- Carries a hydraulic valve bank behind an oil tank.
- Datum: the tank's flat rear face, the machine's centre, and the valve bank's underside.
- Tank: its rear face is 346 mm wide, from 12 to 102 mm high, with its top edge rounded to 6 mm.
- Valve bank: 330 mm wide, 106 mm high, reaching 116 mm rearward with its coils. Two M8 threads underneath, 60 mm rearward, 120 mm each side of centre.
- Hose fittings leave its ends. Left: a 26 mm hexagon 64 mm rearward and 54 mm high, and an 18 mm hexagon at 38 and 84 mm. Right: a 22 mm hexagon at 36 and 30 mm.
- Load: 18 kg with couplings, threefold shock, and hands pushing hoses on from above.
- Oil and rain. Ten a year.

The bank hangs off the tank like a shelf. A flat 3 mm plate would see 530 N × 61 mm = 32 N·m, about 63 MPa, and it would bounce. With its sides folded up 109 mm, the stress falls to around 5 MPa, even at their welds. The sides also reach the tank's face, where they are welded over some 80 mm of height. The floor lies below the tank and doesn't touch it.

It is one U of 3 mm S235, laser-cut and bent, 344 mm wide and 122 mm long. That leaves 4 mm at each end of the valve bank, enough to lower it in. The top and rear stay open for couplings and coils.

The side holes are 36, 24 and 28 mm, each larger than its fitting's hexagon across corners. Fittings can therefore be screwed in after the bank is bolted down from below.

The model, in build123d:

```python
"""Valve tray. x runs to the rear, y to the right and z up; the tank's rear face lies at x = -272, the machine's centre at y = 0 and the valve bank's underside at z = 508."""

from build123d import *

TRAY_X, TRAY_Z, TRAY_T, VALVE_HALF, VALVE_TOP = (-272, -150), 505, 3, 165, 614
VALVE_BOLTS = [(-212, y) for y in (-120, 120)]
VALVE_RETURN, VALVE_FEED, VALVE_POWER = (-208, 562), (-234, 592), (-236, 538)  # the last is on the right side
X, Y, Z = Vector(1, 0, 0), Vector(0, 1, 0), Vector(0, 0, 1)
AXES = {"x": X, "y": Y, "z": Z}
CUT = Mode.SUBTRACT
CLEARANCE = {3: 3.4, 4: 4.5, 6: 6.6, 8: 9, 10: 11, 12: 13.5, 16: 17.5}
THROUGH = (-1500, 1500)


def symmetric(half):
    """The corners on one side, then their mirror images."""
    return [*half, *[(-u, *rest) for u, *rest in reversed(half)]]


def across(axis, level=0):
    """The sketch plane square to an axis; its coordinates are the other two, in the order x, y, z."""
    return {"x": Plane.YZ.offset(level), "y": Plane.XZ.offset(-level), "z": Plane.XY.offset(level)}[axis]


def outline(plane, corners):
    """A polygon; a third number rounds that corner."""
    with BuildSketch(plane) as sketch:
        Polygon(*[tuple(corner[:2]) for corner in corners], align=None)
        for u, v, *radius in corners:
            if any(radius):
                fillet(sketch.vertices().sort_by_distance((u, v, 0))[0], radius[0])
    return sketch.sketch


def folded(line, t, r=None):
    """The section of sheet t thick that lies left of a line, bent to the inner radius r."""
    points, near, far = [Vector(*p[:2]) for p in line], [], []
    ways = [(b - a).normalized() for a, b in zip(points, points[1:])]
    for corner, p, before, after in zip(line, points, ways[:1] + ways, ways + ways[-1:]):
        inner, turn = (*corner[2:], r or t)[0], before.cross(after).Z
        q = p + Z.cross(before + after) * t / (1 + before.dot(after))
        radii = (0, 0) if abs(turn) < 1e-9 else (inner + t, inner) if turn > 0 else (inner, inner + t)
        near.append((p.X, p.Y, radii[0]))
        far.append((q.X, q.Y, radii[1]))
    return near + far[::-1]


def prism(axis, corners, span, mode=Mode.ADD):
    extrude(outline(across(axis, span[0]), corners), span[1] - span[0], dir=AXES[axis], mode=mode)


def rounds(axis, d, centres, span, mode=Mode.ADD):
    with BuildSketch(across(axis, span[0])) as sketch:
        with Locations(*[tuple(centre) for centre in centres]):
            Circle(d / 2)
    extrude(sketch.sketch, span[1] - span[0], dir=AXES[axis], mode=mode)


def holes(axis, d, centres=((0, 0),), span=THROUGH):
    rounds(axis, d, centres, span, CUT)


half = VALVE_HALF + TRAY_T + 4
with BuildPart() as part:
    prism("x", folded(symmetric([(-half, VALVE_TOP), (-half, TRAY_Z)]), TRAY_T), TRAY_X)
    holes("z", CLEARANCE[8], VALVE_BOLTS)
    holes("y", 36, [VALVE_RETURN], (-half, 0))
    holes("y", 24, [VALVE_FEED], (-half, 0))
    holes("y", 28, [VALVE_POWER], (0, half))

result = part.part
```
